- This part mounts a servo motor on its machine and carries the front bearing and shaft seal.
- Datum: mounting face; distances run toward the motor.
- Machine: 70 mm pilot bore, 3 mm engagement; M5 screws on a 90 mm circle; flange 76 mm square with corners on a 100 mm circle.
- Frame: joint face at 10 mm, bore 68 mm, M4 threads at (±34, ±21). Those screws go in from the machine side and must not touch the machine. Pan heads 8 x 3.1 mm on 0.9 mm washers.
- Bearing 15 x 35 x 11, from 7 to 18 mm, held both ways. A 56 mm retaining plate behind it has three M3 holes on a 43 mm circle.
- Circlip just ahead of the bearing, reaching 10.75 mm from the axis; it goes on from the front.
- Lip seal 15 x 30 x 7, fitted from the front.
- Loads at the bearing: 320 N radial, 190 N axial. Up to 100 °C, splash.
- Yearly need: 12,000.

The bracket has to centre machine, frame and bearing on one axis. At 12,000 a year a die casting in A380 gives the pockets and ribs, and turning makes the faces that matter.

From the front come the seal's 30 mm bore, 7.3 mm deep, and a 25 mm neck that clears the circlip by 1.75 mm. The neck leaves a 2.7 mm thick shoulder for the bearing's outer ring. The seat is 35 H6 and ends 0.25 mm short of the ring, so the retaining plate always clamps the ring. That matters when hot, since the aluminium seat grows away from the steel.

The frame screws sit in side pockets 5.7 mm deep, with their heads 1.7 mm below the mounting face. The ears are 7.5 mm thick. Cells between six 2.5 mm ribs take out metal behind the face. A groove in the spigot squeezes a 1.5 mm O-ring by 23%.

CAD program (build123d, mm):

```python
"""Flange bracket."""

import functools
import math
from build123d import *

SIDE = 76
CORNER_D = 100
RECESS_R, RECESS_AT = 10, 49  # the hollow corners that let a key reach the mounting screws
PORT_SIDE, PORT_HIGH = 34, 21  # bracket screws, in the frame's four solid ribs
PORTS = [(sx * PORT_SIDE, sy * PORT_HIGH) for sx in (1, -1) for sy in (1, -1)]
CLEAR = {2: 2.2, 3: 3.4, 4: 4.5}  # clearance holes
PITCH = {2: 0.4, 2.5: 0.45, 3: 0.5, 4: 0.7}
STOCK = 0.5  # on the die castings' machined faces
DRAFT = 1.5
LEAD_IN = 0.5
SPIGOT_PLAY = 0.03
SEAT_PLAY = 0.01
ORING_GROOVE_W = 2
ORING_GROOVE_DEEP = 1.15
FRONT_BEARING = (15, 35, 11)  # 6202, sealed, clearance C3
FRONT_BEARING_X = 7
FRONT_SHOULDER_X = FRONT_BEARING_X + FRONT_BEARING[2]
SEAL_OD = 30
SEAL_DEEP = 7.3
FLANGE_T, EAR_T = 10, 7.5
PILOT_D, PILOT_H = 70 - 0.015, 3  # the middle of h7
MOUNT_PCD, MOUNT_D = 90, 5.5
POCKET_W, POCKET_DEEP = 8.5, 5.7
FACE_RECESS = (19, 31, 0.5)  # inner and outer radius, floor
FLANGE_CELLS = (21, 31, 4.5)  # cored cells between the ribs: inner and outer radius, floor
RIB_T = 2.5
EAR_CORE_SPAN, EAR_CORE_WALL, EAR_CORE_DEEP = (13.5, 27.2), 1.9, 4.5  # pockets in the mounting face, at the root of each ear
NECK_D = 25
FRONT_GROOVE_X = 13.5
KEEPER_PCD = 43
KEEPER_TAP, KEEPER_GAP = 7.5, 0.25  # the ring stands proud of its boss, so the keeper clamps the narrowest bearing too; 0.35 N m a screw, with thread lock
FLANGE_END_X = FRONT_SHOULDER_X - KEEPER_GAP
STATOR_D, REAR_SPIGOT_D = 68, 66
COVER_PILOT_D = 44


def tan(angle):
    return math.tan(math.radians(angle))


def polar(radius, angle):
    return radius * math.cos(math.radians(angle)), radius * math.sin(math.radians(angle))


def up(z):
    return Plane.XY.offset(z)


def down(z):
    return Plane(origin=(0, 0, z), x_dir=(1, 0, 0), z_dir=(0, 0, -1))


def outline(corners, plane=Plane.XY):
    """A closed sketch through corners (u, v), or (u, v, radius) where a corner is rounded."""
    with BuildSketch(plane) as sketch:
        with BuildLine():
            Polyline(*[c[:2] for c in corners], close=True)
        make_face()
        for u, v, *radius in corners:
            if radius:
                fillet(sketch.vertices().sort_by_distance((u, v, 0))[0], radius[0])
    return sketch.sketch


def half_section(corners):
    """The sketch of a round piece, from corners (radius, z)."""
    return outline(corners, Plane.XZ)


def drafted(sketch, height, angle, plane=Plane.XY):
    """A sketch raised from a plane, its sides leaning in by the draft angle."""
    solids = []
    for face in sketch.faces():
        with BuildPart() as body:
            extrude(face, height, dir=(0, 0, 1))
            draft([f for f in body.faces() if abs(f.normal_at().Z) < 0.01], Plane.XY, angle)
        solids.append(plane * body.solid())
    return solids


def floor_edges(builder, z, within=math.inf):
    """The edges that lie level at this height, within a radius of the axis."""
    ends = lambda e: (e @ 0, e @ 0.5, e @ 1)
    return [e for e in builder.edges() if all(abs(p.Z - z) < 0.01 and math.hypot(p.X, p.Y) < within for p in ends(e))]


def tap_drill(thread):
    return round(thread - PITCH[thread], 2)


def drill_depth(thread, depth):
    """A blind hole is drilled three pitches deeper than its thread."""
    return depth + 3 * PITCH[thread]


def tapped_hole(thread, depth):
    """A blind tapped hole that runs down from z = 0, with the drill's point."""
    core, deep = tap_drill(thread) / 2, drill_depth(thread, depth)
    with BuildPart() as hole:
        revolve(half_section([(0, 0), (thread / 2, 0), (thread / 2, -depth), (core, -depth), (core, -deep), (0, -deep - core / tan(59))]), Axis.Z)
    return hole.part


def oring_groove(spigot_d, z):
    """Corners of an O-ring groove in a spigot, with z rising."""
    r, floor = (spigot_d - SPIGOT_PLAY) / 2, spigot_d / 2 - ORING_GROOVE_DEEP
    return [(r, z), (floor, z), (floor, z + ORING_GROOVE_W), (r, z + ORING_GROOVE_W)]


def cells(inner, outer, ribs, first_rib, bosses):
    """The cored cells of a bracket, between bearing boss, spigot, ribs and screw bosses (x, y, radius)."""
    with BuildSketch() as sketch:
        Circle(outer)
        Circle(inner, mode=Mode.SUBTRACT)
        with PolarLocations((inner + outer) / 2, ribs, first_rib):
            Rectangle(outer, RIB_T, mode=Mode.SUBTRACT)
        for x, y, radius in bosses:
            with Locations((x, y)):
                Circle(radius, mode=Mode.SUBTRACT)
        fillet(sketch.vertices(), 1.6)
    return sketch.sketch


KEEPER_SCREWS = [polar(KEEPER_PCD / 2, a) for a in (0, 120, 240)]
MOUNT_HOLES = [polar(MOUNT_PCD / 2, a) for a in (45, 135, 225, 315)]
FRONT_SPIGOT_R, REAR_SPIGOT_R, COVER_PILOT_R = ((d - SPIGOT_PLAY) / 2 for d in (STATOR_D, REAR_SPIGOT_D, COVER_PILOT_D))
SEAL_FLOOR, FRONT_SEAT_R = SEAL_DEEP - PILOT_H, (FRONT_BEARING[1] + SEAT_PLAY) / 2


def corner_recesses():
    """What the core half takes out of the flange's corners, behind its ears."""
    with BuildPart() as recesses:
        with Locations(up(EAR_T)), PolarLocations(RECESS_AT, 4, 45):
            Cone(RECESS_R - 0.2, RECESS_R + 0.1, FLANGE_T - EAR_T + 1, align=(Align.CENTER, Align.CENTER, Align.MIN))
        fillet(recesses.edges().group_by(Axis.Z)[0], 0.8)
    return recesses.part


@functools.cache
def flange_casting():
    front, back, top = -PILOT_H - STOCK, FLANGE_T + STOCK, FLANGE_END_X + STOCK
    with BuildPart() as casting:
        with BuildSketch(mode=Mode.PRIVATE) as plate:
            Rectangle(SIDE, SIDE)
            Circle(CORNER_D / 2, mode=Mode.INTERSECT)
            fillet(plate.vertices(), 1.5)
        add(drafted(plate.sketch, back + STOCK, DRAFT, down(back)))
        add(corner_recesses(), mode=Mode.SUBTRACT)
        # pilot and spigot
        revolve(half_section([(0, front), (PILOT_D / 2 + 0.25, front), (PILOT_D / 2 + 0.35, -STOCK), (PILOT_D / 2 + 0.35, back),
                              (STATOR_D / 2 + 0.6, back, 0.6), (STATOR_D / 2 + 0.35, top), (0, top)]), Axis.Z)
        with BuildSketch(mode=Mode.PRIVATE) as ear_cores:
            Rectangle(2 * EAR_CORE_SPAN[1], SIDE - 2 * EAR_CORE_WALL)
            Rectangle(2 * EAR_CORE_SPAN[0], SIDE, mode=Mode.SUBTRACT)
            Circle(PILOT_D / 2 + 0.7, mode=Mode.SUBTRACT)
            fillet(ear_cores.vertices(), 1.2)
        add(drafted(ear_cores.sketch, EAR_CORE_DEEP + STOCK, 4.5, up(-STOCK)), mode=Mode.SUBTRACT)
        fillet(floor_edges(casting, EAR_CORE_DEEP), 0.6)
        # pockets for the heads of the bracket screws, open to the sides
        with BuildSketch(mode=Mode.PRIVATE) as pockets:
            with Locations([(x + math.copysign(POCKET_W / 2, x), y) for x, y in PORTS]):
                SlotCenterToCenter(POCKET_W, POCKET_W + 0.5)
        add(drafted(pockets.sketch, POCKET_DEEP + STOCK, 2, up(-STOCK)), mode=Mode.SUBTRACT)
        # ring recess in the pilot
        inner, outer, floor = FACE_RECESS
        revolve(half_section([(inner, front), (inner + 0.4, floor, 1), (outer - 0.4, floor, 1), (outer, front)]), Axis.Z, mode=Mode.SUBTRACT)
        # cells between six ribs
        inner, outer, floor = FLANGE_CELLS
        add(drafted(cells(inner, outer, 6, 0, [(x, y, 3.8) for x, y in KEEPER_SCREWS]), top - floor, 2.5, down(top)), mode=Mode.SUBTRACT)
        fillet(floor_edges(casting, floor), 0.8)
        # cored bores
        seal, neck, seat = SEAL_OD / 2 - 0.35, NECK_D / 2 - 0.35, FRONT_BEARING[1] / 2 - 0.3
        revolve(half_section([(0, front), (seal, front), (seal - 0.4, SEAL_FLOOR - STOCK, 0.8), (neck - 0.3, SEAL_FLOOR - STOCK), (neck, FRONT_BEARING_X + STOCK),
                              (seat - 0.5, FRONT_BEARING_X + STOCK, 0.8), (seat, top), (0, top)]), Axis.Z, mode=Mode.SUBTRACT)
    return casting.part


far, top, seat = CORNER_D, FLANGE_END_X, FRONT_SEAT_R
with BuildPart() as flange:
    add(flange_casting())
    # turned all round: seal bore, pilot, mounting face, joint face, spigot, bearing seat
    revolve(half_section([
        (SEAL_OD / 2 + 0.3, -PILOT_H), (PILOT_D / 2 - LEAD_IN, -PILOT_H), (PILOT_D / 2, LEAD_IN - PILOT_H), (PILOT_D / 2, 0), (far, 0), (far, FLANGE_T),
        (FRONT_SPIGOT_R, FLANGE_T), *oring_groove(STATOR_D, FRONT_GROOVE_X), (FRONT_SPIGOT_R, top - 1), (FRONT_SPIGOT_R - LEAD_IN, top),
        (seat + LEAD_IN, top), (seat, top - LEAD_IN), (seat, FRONT_BEARING_X), (NECK_D / 2, FRONT_BEARING_X), (NECK_D / 2, SEAL_FLOOR),
        (SEAL_OD / 2, SEAL_FLOOR), (SEAL_OD / 2, 0.8 - PILOT_H)]), Axis.Z, mode=Mode.INTERSECT)
    with Locations(MOUNT_HOLES):
        Hole(MOUNT_D / 2)
    with Locations(PORTS):
        Hole(CLEAR[4] / 2)
    with Locations(up(top)), Locations(KEEPER_SCREWS):
        add(tapped_hole(3, KEEPER_TAP), mode=Mode.SUBTRACT)

result = flange.part
```
